- Carries a record button's press through the wall of a grip to a small switch. Travel 1.6 mm.
- Depths run inward from the outer face of the button cap, at rest.
- Cap: 4.4 thick, with a centring recess 10.2 across from 3.4 to 4.4. It is held by an M2 screw 2 mm below centre.
- Grip: a guide from 6 to 14, 10.3 across with two flats 9.1 apart, at left and right.
- Spring: 12 outside, 10.4 inside, pushes outward with 4.7 N from depth 15.4.
- Switch key at 19.9; a rubber bumper 3 x 2 goes between, with 0.2 free.
- A light pipe, 1.5 across, runs through 3.2 mm above centre and must stay in line with a lamp.
- The cap lands on the grip, so hard presses stop there.
- 200 a year.

The lamp only shows if the plunger can't turn, so the stem is a 10 mm round with two flats 8.8 mm apart. It has 0.15 mm of play a side in the guide, which suits sintered PA12 and needs no grease.

The stem starts 3.4 mm down and enters the cap's recess, so it centres the cap while the screw only clamps. That screw bites into an insert in a 3 mm hole, 6 mm deep, because a thread in nylon this small would strip.

Behind the guide a flange 12.6 mm across and 1.4 mm thick does two jobs: the spring pushes on it, and it stops the button against the grip at rest. Beyond it a 10 mm spigot centres the spring with 0.2 mm to spare and ends at 17.7 mm, which leaves exactly the bumper and its 0.2 mm gap before the switch. The light pipe's hole runs right through and clears the bumper.

The model, in OpenSCAD:

```openscad
// Button plunger.

$fn = 96;
eps = 0.01;

BUTTON_FACE = 1.6;
BUTTON_THICK = 4.4;
BUTTON_SCREW = -2;
BUTTON_LIGHT = 3.2;
BUTTON_STEM = 10;
BUTTON_FLAT = 4.4;
BUTTON_PILOT = 1;
BUTTON_GUIDE = 8;
BUTTON_FLANGE = 1.4;
BUTTON_BOARD_Y = 24;
BUTTON_SPRING = [0.8, 12, 12.5]; // wire, outside, free length: the button starts at 4.7 N and switches at about 9
SWITCH_HEIGHT = 2.5;
// a rubber bumper presses the key and takes the overtravel until the cap lands on the grip
SWITCH_GAP = 0.2;
BUTTON_TRAVEL = 1.6;
BUTTON_BUMPER = [3, 2];
LIGHT_PIPE = [1.5, 18];
BUTTON_STOP = BUTTON_FACE + BUTTON_THICK + BUTTON_TRAVEL;
BUTTON_SEAT = BUTTON_STOP + BUTTON_GUIDE;
PLUNGER_END = BUTTON_BOARD_Y - BUTTON_FACE - SWITCH_HEIGHT - SWITCH_GAP - BUTTON_BUMPER[1];

start = BUTTON_THICK - BUTTON_PILOT;
seat = BUTTON_SEAT - BUTTON_FACE;
flange = BUTTON_SPRING[1] / 2 + 0.3;

// A hole that goes up from the middle of its mouth.
module drill(mouth, d, depth) {
    translate(mouth - [0, 0, eps])
        cylinder(d = d, h = depth + eps);
}

module stem_section() {
    intersection() {
        circle(d = BUTTON_STEM);
        square([2 * BUTTON_FLAT, 20], center = true);
    }
}

module plunger() {
    difference() {
        union() {
            translate([0, 0, start])
                linear_extrude(seat - start + eps)
                    stem_section();
            rotate_extrude()
                polygon([
                    [0, seat],
                    [flange, seat],
                    [flange, seat + BUTTON_FLANGE],
                    [BUTTON_STEM / 2, seat + BUTTON_FLANGE],
                    [BUTTON_STEM / 2, PLUNGER_END],
                    [0, PLUNGER_END]
                ]);
        }
        // insert
        drill([0, BUTTON_SCREW, start], 3, 6);
        // light
        drill([0, BUTTON_LIGHT, start], LIGHT_PIPE[0] + 0.1, PLUNGER_END);
    }
}

plunger();
```
